Design a holder for a small laser scanner inside a carrier robot.

- Datum: the vertical inner face of a horizontal frame rail, and the level on which the scanner stands.
- The rail has an 8 mm T-slot for M6 slot nuts, with its centre line 17 mm above that level.
- Scanner: 50 mm square base, 160 g. Its centre is 33 mm from the rail's face. Two M3 threads in its underside, 5 mm deep, lie 40 mm apart parallel to the rail. Plugs stand 8 mm out of one side, parallel to the rail.
- A plate lies 32 mm above the level, with a hole for the scanner's head.
- Floor joints shake it with up to 5 g. It must stay level.
- 100 a year.

One bend does the job: an upright on the rail and a shelf under the scanner. I cut it from 3.04 mm 5052, which bends without cracking at an inside radius of one thickness.

The shelf reaches 58 mm, to the scanner's far edge, and has two 3.4 mm holes for screws from below. The scanner's back is 8 mm from the rail, clear of the bend, which ends at 6.1 mm. The upright stops 29 mm up, 3 mm below the plate.

The two rail screws can't go behind the scanner, because their heads stand 9 mm out from the rail and its back is at 8. They sit 38 mm either side of the centre, beyond the body and its plugs, and that makes the bracket 96 mm wide.

At 5 g the scanner pulls with 8 N at 33 mm. On that width it is 2 MPa, so the thickness is there for stiffness.

The model, in FreeCAD:

```python
"""Scanner bracket. x runs inward from the rail; the scanner stands on z = 0."""

import math

import FreeCAD as App
import Part
from FreeCAD import Vector

SHEET = 3.04
CLEAR = {3: 3.4, 4: 4.5, 5: 5.5, 6: 6.6, 8: 9, 10: 11}
PROFILE = 30
HALF = PROFILE / 2
SIDE_RAIL = 550
INNER_Y = SIDE_RAIL / 2
LOWER_TOP = 363
MID_RAIL_Z = LOWER_TOP - HALF
SCANNER = 50
SCANNER_Y = 242
SCANNER_Z = 331
SCANNER_HOLES = 40
SCANNER_BRACKET_W = 96
SCANNER_BRACKET_HOLES = 76
SIDES = (-1, 1)


def holes(d, points, axis):
    return [Part.makeCylinder(d / 2, 4 * SHEET, p - axis * (2 * SHEET), axis) for p in points]


def folded(top, end, y):
    """Edge view of a bent 3.04 sheet in x and z; the inside radius is one thickness."""
    centre = Vector(2 * SHEET, y, SHEET)
    middle = Vector(-math.sqrt(0.5), 0, -math.sqrt(0.5))
    outer_up, outer_out = Vector(0, y, SHEET), Vector(2 * SHEET, y, -SHEET)
    inner_up, inner_out = Vector(SHEET, y, SHEET), Vector(2 * SHEET, y, 0)
    top_outer, top_inner = Vector(0, y, top), Vector(SHEET, y, top)
    end_outer, end_inner = Vector(end, y, -SHEET), Vector(end, y, 0)
    edges = [
        Part.LineSegment(top_outer, outer_up).toShape(),
        Part.Arc(outer_up, centre + middle * (2 * SHEET), outer_out).toShape(),
        Part.LineSegment(outer_out, end_outer).toShape(),
        Part.LineSegment(end_outer, end_inner).toShape(),
        Part.LineSegment(end_inner, inner_out).toShape(),
        Part.Arc(inner_out, centre + middle * SHEET, inner_up).toShape(),
        Part.LineSegment(inner_up, top_inner).toShape(),
        Part.LineSegment(top_inner, top_outer).toShape(),
    ]
    return Part.Face(Part.Wire(edges))


SCANNER_OUT, SCANNER_UP = INNER_Y - SCANNER_Y, MID_RAIL_Z - SCANNER_Z
SCANNER_SCREWS = [Vector(SCANNER_OUT, s * SCANNER_HOLES / 2, 0) for s in SIDES]
RAIL_SCREWS = [Vector(0, s * SCANNER_BRACKET_HOLES / 2, SCANNER_UP) for s in SIDES]

profile = folded(SCANNER_UP + 12, SCANNER_OUT + SCANNER / 2, -SCANNER_BRACKET_W / 2)
part = profile.extrude(Vector(0, SCANNER_BRACKET_W, 0))
part = part.cut(holes(CLEAR[3], SCANNER_SCREWS, Vector(0, 0, 1)))
part = part.cut(holes(CLEAR[6], RAIL_SCREWS, Vector(1, 0, 0)))

result = part
Part.show(result)
```
